The back of this small outdoor servo needs a cover over its circuit board and the tail of its motor. Measure from the output axis, x toward the motor, z negative to the rear.

The cover meets the body at z −6.1 on a 23.5 × 9 mm outline, x −5.75 to 17.75. Four 1 mm thread-forming screws arrive at x −4.7 and 16.7, y ±3.1, with their tips at z −9.3. The 7 mm motor stands at x 12.3 and ends at z −15.2; two 0.4 mm wires run along its side facing the output. The board, 11 × 7.15 mm, is centred at x 2.4 with its back at z −7.7. A capacitor at the rim of that back, at x −1.3, y −2.7, needs a room 3 mm long, 1.9 mm wide and 1.5 mm deep. Four lips on the body, 0.8 mm deep from the joint and 7.25 mm across their outer faces, carry the board and locate the cover.

A lead of three 0.9 mm cores, side by side in y, leaves rearward at x −2.4 through a rubber grommet with a 4.0 × 2.1 mm neck, 1 mm long. The cores are soldered to the board's back at x 2.3. A tug must not reach those joints. Volume: 30,000 a year.

Only the motor needs depth, so the cover is shallow over the board, ending at z −12.3, and a boss 10 mm across carries on to −16.4 round the motor's tail. The boss is flattened to stay within the body's thickness. Its room is wider than the can and leaves at least 0.6 mm on the output's side for the 0.4 mm wires; a slope leads them in.

I mould it in PA6-GF30, parted on the joint, since all its hollows open that way. The plastic takes the screw threads directly: 0.85 mm pilots, 3.8 mm deep, give about 3 mm of grip.

The grommet's hole is 3.7 × 1.8 mm, 0.3 mm under its neck, in a 1 mm wall.

For the tug, a 1 mm rib stands across the lead between exit and pads. It stops 0.65 mm short of the board, so closing the screws pinches the 0.9 mm cores. The pull it holds is to be tested.

The part in build123d (millimetres):

```python
"""Rear case."""

import math
from build123d import *

LENGTH, THICK, CORNER = 23.5, 9, 0.5
CASE_X = 6  # middle of the case
SEAM_Z = -6.1
BACK_Z = -12.3
MOTOR_BOSS_D, MOTOR_BOSS_X, MOTOR_BOSS_Z, MOTOR_BOSS_EDGE = 10, 12.3, -16.4, 0.5
BEAD_D, BEAD_H, BEAD_Z, BEAD_ANGLE = 0.7, 0.15, -15, 22  # low bead along the motor boss
DRAFT = 0.6
SCREW_PITCH = 0.25
SCREW_FROM_END, SCREW_FROM_FACE = 1.05, 1.4
SCREW_PILOT = 0.85
SCREW_PILOT_DEPTH = 3.8
SCREW_BOSS_D = 2.75
SCREWS = [(CASE_X + i * (LENGTH / 2 - SCREW_FROM_END), j * (THICK / 2 - SCREW_FROM_FACE)) for i in (-1, 1) for j in (-1, 1)]
MESHES = [(0.15, 11, 35), (0.3, 7, 22), (0.3, 7, 22), (0.3, 7, 22), (0.3, 7, 23)]  # the gears in the body, as (module, pinion teeth, wheel teeth); here they only place the motor
CENTRES = [module * (pinion + wheel) / 2 for module, pinion, wheel in MESHES]
A_X = CENTRES[4]  # pin of the fourth gear
B_X = A_X + CENTRES[3]  # pin of the first and third gears
MOTOR_X = B_X + CENTRES[0]
WALL, ROOM_R, FLOOR_R, LEAD_IN = 1, 0.3, 0.25, 0.3
CHAMBER_W = THICK - 2 * WALL
ROOM_W = 6.5  # behind the board
TAIL_ROOM_D, TAIL_ROOM_W, TAIL_ROOM_X, TAIL_FUNNEL = 8.2, 7.4, 12.2, 0.5  # off the motor's axis: it leaves 0.7 for the motor's leads at the joint, and 0.6 at the floor
LIP_H = 0.8
BOARD_L = 11
BOARD_W = 7.15
BOARD_T = 0.8
BOARD_X = 2.4
BOARD_PLAY = 0.1
BOARD_Z = SEAM_Z - LIP_H - BOARD_T
BULK_X, BULK_Y, BULK_ROOM_L, BULK_ROOM_H = -1.3, -2.72, 3, 1.5  # the bulk capacitor, at the rim of the board's back
EXIT_X = -2.4
EXIT_W = 2.6
EXIT_L = 4.5
GROOVE = 0.25
GROMMET_SQUEEZE = 0.3
CORE_D = 0.9
INNER_BEND, CLAMP_T, CLAMP_GAP = 3 * CORE_D, 1, 0.65
CLAMP_X = EXIT_X + INNER_BEND + CLAMP_T / 2
UP = (Align.CENTER, Align.CENTER, Align.MIN)
DOWN = (Align.CENTER, Align.CENTER, Align.MAX)


def polar(radius, degrees):
    return radius * math.cos(math.radians(degrees)), radius * math.sin(math.radians(degrees))


def disc(d, x=0, y=0):
    with BuildSketch() as outline:
        with Locations((x, y)):
            Circle(d / 2)
    return outline.sketch


def oblong(length, width, x=0, rotation=0):
    with BuildSketch() as outline:
        with Locations((x, 0)):
            SlotOverall(length, width, rotation=rotation)
    return outline.sketch


def panel(length, width, radius, x=0, y=0):
    with BuildSketch() as outline:
        with Locations((x, y)):
            RectangleRounded(length, width, radius)
    return outline.sketch


def flattened(d, width, radius, x):
    """A round with two flats."""
    with BuildSketch() as outline:
        with Locations((x, 0)):
            Circle(d / 2)
            Rectangle(LENGTH, width, mode=Mode.INTERSECT)
        fillet(outline.vertices().filter_by(lambda v: abs(v.Y) > 1), radius)
    return outline.sketch


def room(end_x, width, inset=0):
    """The inside of a case section as far as end_x, clear of the screw bosses."""
    start_x = CASE_X - LENGTH / 2 + WALL
    with BuildSketch() as outline:
        with Locations(((start_x + end_x) / 2, 0)):
            Rectangle(end_x - start_x - 2 * inset, width - 2 * inset)
        with Locations(*SCREWS):
            Circle(SCREW_BOSS_D / 2 + inset, mode=Mode.SUBTRACT)
        fillet(outline.vertices(), ROOM_R)
    return outline.sketch


def prism(sketch, start, end, mode=Mode.ADD, taper=0, blend=0):
    """Extrudes a sketch from Z = start to Z = end; with a taper it narrows on the way, and a blend rounds its far edges."""
    pull = (0, 0, math.copysign(1, end - start))
    with BuildPart() as body:
        extrude(Plane.XY.offset(start) * sketch, amount=abs(end - start), dir=pull)
        if taper:
            draft(body.faces().filter_by(Plane.XY, reverse=True), Plane((0, 0, start), z_dir=pull), taper)
        if blend:
            fillet(edges_at(body, end), blend)
    add(body.part, mode=mode)


def seat(d, places, mouth, floor, lead_in=LEAD_IN):
    """Round seats from Z = mouth to Z = floor, each with a lead-in."""
    for x, y in places:
        with Locations(Pos(x, y, mouth) * Rot(180 * (floor < mouth), 0, 0)):
            Cylinder(d / 2, abs(floor - mouth), align=UP, mode=Mode.SUBTRACT)
            Cone(d / 2 + lead_in, d / 2, lead_in, align=UP, mode=Mode.SUBTRACT)


def funnel(sketch, z, inward):
    """A lead-in round an opening at Z = z, which goes in toward +Z (1) or -Z (-1)."""
    with BuildSketch() as rim:
        add(sketch)
        offset(amount=LEAD_IN)
    prism(rim.sketch, z, z + inward * (LEAD_IN + 0.1), Mode.SUBTRACT, 45)


def edges_at(part, z):
    return part.edges().filter_by(lambda e: abs(e.bounding_box().min.Z - z) + abs(e.bounding_box().max.Z - z) < 1e-3)


floor_z = BACK_Z + WALL
with BuildPart() as case:
    prism(panel(LENGTH, THICK, CORNER, CASE_X), SEAM_Z, BACK_Z, taper=DRAFT)
    boss_w = THICK - 2 * (SEAM_Z - BACK_Z) * math.tan(math.radians(DRAFT))
    prism(flattened(MOTOR_BOSS_D, boss_w, 0.6, MOTOR_BOSS_X), BACK_Z, MOTOR_BOSS_Z, taper=DRAFT, blend=MOTOR_BOSS_EDGE)
    bead_x, bead_y = polar((MOTOR_BOSS_D - BEAD_D) / 2 + BEAD_H, BEAD_ANGLE)
    prism(disc(BEAD_D, MOTOR_BOSS_X + bead_x, bead_y), BACK_Z, BEAD_Z, taper=DRAFT, blend=0.3)

    # Room for the board, whose rim lies in a rebate, and for the motor's tail
    rebate = panel(BOARD_L + 2 * BOARD_PLAY, BOARD_W + 2 * BOARD_PLAY, ROOM_R, BOARD_X)
    tail = flattened(TAIL_ROOM_D, TAIL_ROOM_W, 1, TAIL_ROOM_X)
    prism(room(MOTOR_X, ROOM_W), SEAM_Z, floor_z, Mode.SUBTRACT, DRAFT, FLOOR_R)
    prism(rebate, SEAM_Z, BOARD_Z - BOARD_PLAY, Mode.SUBTRACT)
    prism(tail, SEAM_Z, MOTOR_BOSS_Z + WALL, Mode.SUBTRACT, DRAFT, FLOOR_R)
    funnel(rebate, SEAM_Z, -1)
    funnel(tail, SEAM_Z, -1)

    # The rebate goes deeper beside the bulk capacitor
    prism(panel(BULK_ROOM_L, BOARD_W + 2 * (BOARD_PLAY + BULK_Y), ROOM_R, BULK_X, BULK_Y), BOARD_Z - BOARD_PLAY, BOARD_Z - BULK_ROOM_H, Mode.SUBTRACT, DRAFT, FLOOR_R)

    # A slope leads the motor's wires into the boss
    with BuildPart(mode=Mode.SUBTRACT):
        with Locations((TAIL_ROOM_X, 0, floor_z)):
            Cone(TAIL_ROOM_D / 2 - TAIL_FUNNEL, TAIL_ROOM_D / 2 + TAIL_FUNNEL, 2 * TAIL_FUNNEL, align=DOWN)
            Box(TAIL_ROOM_D, ROOM_W - WALL, WALL, align=(Align.MAX, Align.CENTER, Align.MAX), mode=Mode.INTERSECT)

    # The rib that clamps the lead
    prism(panel(CLAMP_T, CHAMBER_W + ROOM_R, 0.35, CLAMP_X), floor_z, BOARD_Z - CLAMP_GAP, taper=DRAFT, blend=FLOOR_R)

    exit_hole = oblong(EXIT_L - 2 * GROOVE - GROMMET_SQUEEZE, EXIT_W - 2 * GROOVE - GROMMET_SQUEEZE, EXIT_X, 90)
    prism(exit_hole, floor_z, BACK_Z, Mode.SUBTRACT)
    funnel(exit_hole, floor_z, -1)
    seat(SCREW_PILOT, SCREWS, SEAM_Z, SEAM_Z - SCREW_PILOT_DEPTH, SCREW_PITCH)

result = case.part
```
